- Horizontal member in the side of a painting robot's welded pedestal. It joins a corner leg to a middle post, once at the top and once at the bottom.
- Leg and post are 60 mm square with 6 mm corner radii. Their facing sides stand 468 mm apart.
- Its outer side must lie flush with both, because a flat cover panel hangs 1.5 mm outside them.
- A 20 mm deck plate rests along the upper rail and shares the bending.
- When the robot's slewing stop is struck, up to 31 kN runs along the upper rail.
- Solvent mist outside, occasional oil inside.
- 200 needed a year.

The rail has to fill a 468 mm gap, lie flush with 60 mm members and pass 31 kN lengthwise. Square tube of 60 x 60 x 3 in S235 does this with two saw cuts. It welds easily, and its flat top gives the deck a broad seat.

The section has about 660 mm² of steel, so 31 kN gives 31,000 / 660 = 47 MPa. That leaves most of the steel's 235 MPa for the bending that it shares with the deck.

No hole is needed. Nothing screws to this member, and plain walls keep upper and lower rails identical. The ends are cut square. Both neighbours are flat over their middle 48 mm only, so the rail's top and bottom walls butt against them, but its two side walls stand over the rounded corners. The gap there grows from 0.8 mm at the wall's inside to 6 mm at its outside. Weld metal fills this groove, and on the outer side it is ground flush to clear the panel. Paint goes on after welding, with the whole frame.

CAD program (FreeCAD, mm):

```python
"""Long rail."""

import FreeCAD as App
import Part
from FreeCAD import Vector

TUBE, TUBE_WALL, TUBE_R = 60, 3, 6
DECK_SEAM = 273
LEG_LEFT = -285
POST_X = (DECK_SEAM - TUBE / 2, DECK_SEAM + TUBE / 2)


def rounded_bar(side, r, length):
    bar = Part.makeBox(side, side, length, Vector(-side / 2, -side / 2, 0))
    corners = [e for e in bar.Edges if abs(e.CenterOfMass.z - length / 2) < 0.01]
    return bar.makeFillet(r, corners)


LONG_RAIL_L = POST_X[0] - LEG_LEFT - TUBE
length = LONG_RAIL_L
side = TUBE
wall = TUBE_WALL
r = TUBE_R

outer = rounded_bar(side, r, length)
inner = rounded_bar(side - 2 * wall, r - wall, length)

result = outer.cut(inner)
Part.show(result)
```
